Design the straight link between a robot's elbow and wrist; 800 a year. The datum is the elbow-side face, z along the link.

- At z = 0: a shoulder 90 mm across with a spigot 79.95 mm in diameter and 14 mm long. It has ten radial M4 threads 6.4 mm from the face, the first 18° from x, and a 2 mm dowel standing 2 mm out at x = -42.3.
- At z = 443.9: a shoulder 86 mm across with a spigot 77.95 mm in diameter and 9.7 mm long. It has eight radial M3 threads 6.05 mm from the face, the first 22.5° from x, and a like dowel at x = +40.9.

Rubber bands, 10 x 0.8 and 7.3 x 0.6 mm, must cover the screws flush. An 8 mm cable runs inside. Cable ties 5 mm wide go round at z = 96 and 394. Expect 226 N m of bending at the elbow end and 59 at the wrist.

The two ends differ by only 4 mm in diameter, so this link can be turned from 6061-T6 tube, with no casting tool to pay for. The outside is 90 mm at the elbow and 86 mm at the wrist. The taper lies between z = 106 and 384, which leaves the cable ties on cylindrical ground.

The bore is 77 mm. At the ends it opens to sockets of 80 and 78 mm, each 0.5 mm deeper than its spigot, so the faces meet first. Countersunk clearance holes stand 0.1 mm further from the face than the threads, and the screws pull the joint tight. A shallow groove over each row lets the rubber band lie flush. A 2.1 mm hole in each face takes the dowel.

The weakest section is the elbow's screw row, 4.2 mm thick under the band. There 226 N m gives about 13 MPa. The holes are drilled in a jig, and the tube is painted.

CAD program (build123d, mm):

```python
"""Forearm."""

from dataclasses import dataclass
from types import SimpleNamespace as Sizes
from build123d import *

FOREARM = 557.9
WRIST_OFFSET = 106
PRESS = 0.03
LEAD_IN = 0.5
PITCH = {2: 0.4, 3: 0.5, 4: 0.7, 5: 0.8, 6: 1, 8: 1.25, 10: 1.5, 12: 1.75}
CLEAR = {2: 2.4, 3: 3.4, 4: 4.5, 5: 5.5, 6: 6.6, 8: 9, 10: 11, 12: 13}
HEAD = {3: 5.5, 4: 7, 5: 8.5, 6: 10, 8: 13, 10: 16, 12: 18}  # ISO 4762
SUNK_HEAD = 2.24  # ISO 10642, in diameters
SUNK_BELOW = 0.15


def coupling(**given):
    """A skirt of radius r over a spigot; a dowel in the shoulder clocks it, and its radial screws lie under a rubber band, behind a narrow rim."""
    c = Sizes(**given)
    c.groove_r = c.r - c.band_t
    c.band_end = c.rim + c.band_w
    c.screw_z = c.rim + c.band_w / 2
    c.socket = c.length + 0.5
    c.key_r = (c.spigot_r + c.groove_r) / 2 + 0.2
    c.key_l = 2 * c.key + 2
    return c


FOREARM_COUPLING = coupling(name="Forearm", r=45, rim=1.5, band_w=10, band_t=0.8, spigot_r=40, bore_r=34, length=14, screw=4, screw_l=10, screws=10, key=2)
WRIST_COUPLING = coupling(name="Wrist", r=43, rim=2.5, band_w=7.3, band_t=0.6, spigot_r=39, bore_r=34, length=9.7, screw=3, screw_l=8, screws=8, key=2)
KEY_ANGLE = 180
RATCHET_Z = 8.5
LINING_T = 0.5
DISC_T = 1.2
LOWER_DISC_Z = RATCHET_Z - LINING_T - DISC_T
STEM_D = 4
PUSH_ARM = 5
CAP_ANGLES = (30, 150, 270)
SMALL_BUS_NETS = ("+48V",) * 4 + ("GND", "GND", "+48V_SAFE", "+48V_AUX", "CANH", "CANL", "GND", "GND", "VIDEO_P", "VIDEO_N")  # JST PHD 2 x 7


def rear_end(**given):
    """What sits behind the motor, round a shaft end of radius seat_r."""
    k = Sizes(**given)
    k.hub_r = k.seat_r + 1
    k.foot_r, k.collar_screw_r, k.collar_r = k.tube_r + 1, k.tube_r + 3.5, k.tube_r + 6.5
    k.bush_l = k.tube_bore_r + 3
    k.tip_r = k.seat_r + 7
    k.magnet_r = k.tube_r + 3.5  # the output's ring is wide, for a strong field along its rim
    k.clutch_z = LOWER_DISC_Z - k.wave_l - DISC_T
    k.tooth_r = k.catch_r - STEM_D / 2 - 0.8
    k.solenoid_r = k.catch_r + 7
    k.pivot_r = k.solenoid_r + PUSH_ARM
    k.post_r = k.sleeve_r + 2.5
    k.board_r = k.post_r + 4
    k.notch_r = k.sleeve_r - 3
    k.loom_r = k.board_r - 3
    return k


SMALL = rear_end(
    name="Small", seat_r=12, disc_r=16.5, lining_r=12.5, sleeve_r=31, tube_r=7.5, tube_bore_r=6, bearing="6702",
    wave_r=16, wave_w=3, wave_l=3, waves=4, wave_turns=3, catch_r=24, back_r=38, foot_l=24, bracket_screw_r=35.5, bracket_screw=3, bracket_screw_l=12,
    sink_angles=(), lead_slot=8, lead_r=28, bus_r=19, bus_nets=SMALL_BUS_NETS, grommet_hole=12, edge_hole=8, loom_d=4.6, arch_z=48.5, arch_l=38, edge_l=43)
BEARING_W = 7
WASHER_T = 1.4
BAND_LIP = 0.6
RUNNING_GAP = 0.8
RING_BOSS = 3
CAP_WALL = 2
PEG_ROWS = (42, 120, 222, 300)
WIPER_GAP = 0.8


def joint_size(**given):
    """A joint along z, from the output's shoulder at 0 to the cap; its branch points to +y at height a, and ends b from the axis."""
    s = Sizes(**given)
    s.b = round(s.offset - s.a, 1)  # two like joints, coupled, stand that offset apart
    s.front = s.coupling.band_end + BAND_LIP + RUNNING_GAP
    s.flange_top = s.coupling.socket + s.web
    s.hub_r = s.coupling.bore_r - 1.2
    s.heads_r, s.heads_z = s.output_circle / 2 - HEAD[s.screw] / 2 - 1, s.screw + 0.3
    s.lip_r = s.coupling.groove_r - 0.8
    s.step_r = s.lip_r - WIPER_GAP
    s.ring_z = s.gear_z + s.spline_t + 2
    s.brim_z = s.ring_z + s.ring_t
    s.plate_z = s.brim_z + s.brim_t
    s.seat = s.plate_z + s.plate_t
    s.web_top = s.ring_z + s.gear_screw_l + 0.5
    s.bearing_z = s.seat - s.seal_w - 1 - BEARING_W
    s.boss_z = s.bearing_z - RING_BOSS
    s.winding_z = s.seat + 1.5
    s.stack_z = s.winding_z + (s.winding_l - s.stack_l) / 2
    s.winding_r = s.stator_r - s.stator_rim
    s.deck = s.winding_z + s.winding_l + 0.5
    s.washer_z = s.gear_z - BEARING_W - WASHER_T
    s.rim_high = s.a + s.coupling.r + s.blend + 0.5
    s.trim_high = s.rim_high + 2
    s.notch = s.top - CAP_WALL - s.post_l - s.deck
    return s


WRIST = joint_size(
    name="Wrist", coupling=WRIST_COUPLING, rear=SMALL, r=45, a=56, offset=WRIST_OFFSET, top=117, rim_low=66, trim_low=78, draft=1, blend=5, crown=4, cap_r=37.5,
    cap_angles=CAP_ANGLES, pegs=PEG_ROWS,
    cap_rib_r=0, throat=3, flare_l=10.8, brim_o_ring=65, spline_o_ring=45,
    wall=3.6, web=2.8, post_l=48, plate_t=3.5, shaft_bore_r=8.5, front_bearing="6804", rear_bearing="6805", seal=(28, 35), seal_w=4, cam_press=PRESS,
    gear=17, ratio=100, gear_r=40, gear_z=7.5, cup_r=21.6, spline_r=30, spline_t=7, ring_t=15, brim_t=3,
    screw=3, gear_circle=74, gear_screw_l=30, output_circle=54, output_screws=16, output_screw_l=10,
    stator_r=25, stator_rim=1.6, stack_l=14, winding_l=22, gap_r=17.5, rotor_bore_r=13, washer_waves=3, wave_t=0.3, wave_newtons=55,
    motor_torque=0.42, amps=3.6, rated=24, peak=54, speed=180, gear_grams=(210, 160, 70, 80, 70), motor_grams=(69, 43, 49))
BALL_BRANCH = 64
FORE_TUBE_L = FOREARM - BALL_BRANCH - WRIST.b
FORE_TUBE_BORE_R = 38.5
STRAPS = (96, 394)
DOWN = (Align.CENTER, Align.CENTER, Align.MAX)
AXIAL = Plane((0, 0, 0), x_dir=(0, -1, 0), z_dir=(-1, 0, 0))  # radius across, z up
TURN_OVER = Rot(180, 0, 0)


def evenly(count, start=0):
    return [start + 360 * i / count for i in range(count)]


def facing_up(r, angles, z):
    return [Rot(0, 0, angle) * Pos(r, 0, z) for angle in angles]


def facing_down(r, angles, z):
    return [place * TURN_OVER for place in facing_up(r, angles, z)]


def facing_out(r, angles, z):
    return [place * Rot(0, 90, 0) for place in facing_up(r, angles, z)]


def half_section(points, plane=AXIAL):
    with BuildSketch(plane) as section:
        with BuildLine():
            Polyline(*points, close=True)
        make_face()
    return section.sketch


def ring_outline(inner, outer, low, high, edge=0.0):
    if not edge:
        return [(inner, low), (outer, low), (outer, high), (inner, high)]
    outside = [(outer - edge, low), (outer, low + edge), (outer, high - edge), (outer - edge, high)]
    return outside + ([(inner + edge, high), (inner, high - edge), (inner, low + edge), (inner + edge, low)] if inner else [(0, high), (0, low)])


@dataclass
class Holes:
    """Like holes. Each place is a mouth, with its z out of the metal."""
    places: list
    d: float
    depth: float
    thread: float = 0  # tapped length
    pitch: float = 0  # if not coarse
    sink: float = 0  # diameter of the countersink
    counter: tuple = ()  # diameter and depth of the counterbore
    reamed: bool = False

    @property
    def drill(self):
        return round(self.d - (self.pitch or PITCH[self.d]) - 0.001, 1) if self.thread else self.d


def bore(*patterns):
    """Cuts the holes from the part that is being built."""
    above = 0.1
    for holes in patterns:
        with Locations(*[mouth * Pos(0, 0, above) for mouth in holes.places]):
            if holes.thread < holes.depth:
                Cylinder(holes.drill / 2, holes.depth + above, align=DOWN, mode=Mode.SUBTRACT)
            if holes.thread:
                Cylinder(holes.d / 2, holes.thread + above, align=DOWN, mode=Mode.SUBTRACT)
            if holes.sink:
                Cone(holes.d / 4, holes.sink / 2 + above, holes.sink / 2 + above - holes.d / 4, align=DOWN, mode=Mode.SUBTRACT)
            if holes.counter:
                Cylinder(holes.counter[0] / 2, holes.counter[1] + above, align=DOWN, mode=Mode.SUBTRACT)


def turned(outline, *patterns):
    with BuildPart() as piece:
        revolve(half_section(outline), Axis.Z)
        bore(*patterns)
    return piece.part


def coupling_angles(c):
    return evenly(c.screws, 180 / c.screws)


def socket_outline(c):
    return [(0, 0), (c.spigot_r + LEAD_IN, 0), (c.spigot_r, LEAD_IN), (c.spigot_r, c.socket), (0, c.socket)]


def skirt_holes(c, at=Location()):
    places = [at * p for p in facing_out(c.groove_r, coupling_angles(c), c.screw_z)]
    return Holes(places, CLEAR[c.screw], c.groove_r - c.spigot_r + 1, sink=SUNK_HEAD * c.screw + 2 * SUNK_BELOW)


def key_hole(c, at=Location()):
    return Holes([at * p for p in facing_down(c.key_r, (KEY_ANGLE,), 0)], c.key + 0.1, c.key + 0.3)


FORE_TUBE_ENDS = ((FOREARM_COUPLING, Location()), (WRIST_COUPLING, Pos(0, 0, FORE_TUBE_L) * Rot(0, 180, 0)))


def cut_skirts(ends):
    """Socket, band groove and holes at each end of the tube that is being built."""
    for c, at in ends:
        add(at * turned(socket_outline(c)), mode=Mode.SUBTRACT)
        add(at * turned(ring_outline(c.groove_r, c.r + 2, c.rim, c.band_end)), mode=Mode.SUBTRACT)
        bore(skirt_holes(c, at), key_hole(c, at))


def fore_tube_r(z):
    start, end = STRAPS[0] + 10, STRAPS[1] - 10
    return FOREARM_COUPLING.r + (WRIST_COUPLING.r - FOREARM_COUPLING.r) * min(max((z - start) / (end - start), 0), 1)


def fore_tube_outline():
    return [(FORE_TUBE_BORE_R, 0), *[(fore_tube_r(z), z) for z in (0, STRAPS[0] + 10, STRAPS[1] - 10, FORE_TUBE_L)], (FORE_TUBE_BORE_R, FORE_TUBE_L)]


with BuildPart() as tube:
    revolve(half_section(fore_tube_outline()), Axis.Z)
    cut_skirts(FORE_TUBE_ENDS)

result = tube.part
```
